- Protects a motor's ground shaft and its fitted key from knocks and rust in transit; the customer throws it away.
- Datum: the step where the shaft grows to 25 mm.
- Shaft: 22 h6, standing 37 out from the step, with a chamfered end.
- Key: 6 wide, from 1 to 33 out from the step, its top 13.5 from the shaft's axis.
- Pushed on and pulled off by hand, without tools. It must not fall off in the box or scratch the shaft.
- The 25 mm step carries a seal lip, so nothing may be forced past it.
- 10,000 a year, for pennies.

A soft, cheap plastic that cannot mark ground steel: LDPE, moulded in one shot through the closed end and parted at the mouth.

The sleeve is 25 outside and 22.8 inside at the mouth, a wall of 1.1. It is 37 deep, so the shaft's end meets the closed end just as the mouth reaches the step. A draft of 0.55° lets it off the core.

A plain tight bore would grip unevenly, because of draft and shrinkage. Three small ribs inside do the holding instead. They touch only over the shaft's last 15 or so, up to 0.15 each, so the sleeve slides on freely and grips at the end.

A channel runs over the key, 7.2 wide and reaching 15.3 from the axis at the mouth. It clears the key all the way, so the sleeve goes on in one position without force on the key.

The sleeve alone does not keep rust away: the channel has to pass the key, so at the mouth it reaches 15.3 from the axis and the 25 mm step only 12.5. That gap of 2.8 lets damp air in. So shaft and key are wiped with a thin film of mineral rust-preventive oil just before the sleeve goes on. The film runs over the bare step up to the seal, whose NBR lip bears it, and the sleeve keeps it from being rubbed off the shaft. The ribs grip less on oil, but they have only the sleeve's own 4 g to hold. The customer wipes the film off before fitting a coupling or pulley, as a clamped hub could slip on it.

CAD program (build123d, mm):

```python
"""Shaft sleeve. Its channel is open at the mouth, so shaft and key get a film of rust-preventive oil before it goes on."""

import math
from functools import cache
from build123d import *

SHAFT_D, SHAFT_END_AT, SHAFT_STEP_AT = 22, -45, -8
GRIP = 0.4  # widens the channel over the key, which leaves its side walls 1 thick
SLEEVE_D, SLEEVE_BORE, SLEEVE_T, SLEEVE_RIB_W, SLEEVE_RIB_TOP = 25, 22.8, 1.2, 9.2, 16.5
SLEEVE_DRAFT, SLEEVE_GRIPS, SLEEVE_GRIP_R, SLEEVE_TIGHT = 0.55, (30, 150, 270), 0.6, 0.3  # three ribs inside grip the shaft's last 15
SEAM_R, SEAM_H = 0.6, 0.15  # the fine line outside each of them
BASE = (Align.CENTER, Align.CENTER, Align.MIN)


def polar(d, angle):
    """The point at that angle on a circle of diameter d."""
    return d / 2 * math.cos(math.radians(angle)), d / 2 * math.sin(math.radians(angle))


SLEEVE_DEPTH = SHAFT_STEP_AT - SHAFT_END_AT


def sleeve_body(d, width, top, length, corner=0.5):
    """Round, with a channel over the key, and narrower toward the closed end."""
    with BuildPart() as body:
        Cone(d / 2, d / 2 - length * math.tan(math.radians(SLEEVE_DRAFT)), length, align=BASE)
        with BuildSketch():
            RectangleRounded(width, top, corner, align=(Align.CENTER, Align.MIN))
        extrude(amount=length, taper=SLEEVE_DRAFT)
    return body.part


@cache
def make_shaft_sleeve():
    length = SLEEVE_DEPTH + SLEEVE_T
    lean = SLEEVE_DEPTH * math.tan(math.radians(SLEEVE_DRAFT))
    with BuildPart() as room:
        add(sleeve_body(SLEEVE_BORE, SLEEVE_RIB_W - 2 * SLEEVE_T + GRIP, SLEEVE_RIB_TOP - SLEEVE_T, SLEEVE_DEPTH))
        with Locations(*[polar(SHAFT_D - SLEEVE_TIGHT + 2 * (SLEEVE_GRIP_R + lean), a) for a in SLEEVE_GRIPS]):
            Cone(SLEEVE_GRIP_R, SLEEVE_GRIP_R + lean, SLEEVE_DEPTH, align=BASE, mode=Mode.SUBTRACT)
    with BuildPart() as sleeve:
        add(sleeve_body(SLEEVE_D, SLEEVE_RIB_W, SLEEVE_RIB_TOP, length, SLEEVE_T))
        chamfer(sleeve.faces().sort_by(Axis.Z)[-1].edges(), 0.4)
        with Locations(*[polar(SLEEVE_D + 2 * (SEAM_H - SEAM_R), a) for a in SLEEVE_GRIPS]):
            Cone(SEAM_R, SEAM_R - lean, SLEEVE_DEPTH, align=BASE)
        add(room.part, mode=Mode.SUBTRACT)
    return sleeve.part


result = make_shaft_sleeve()
```
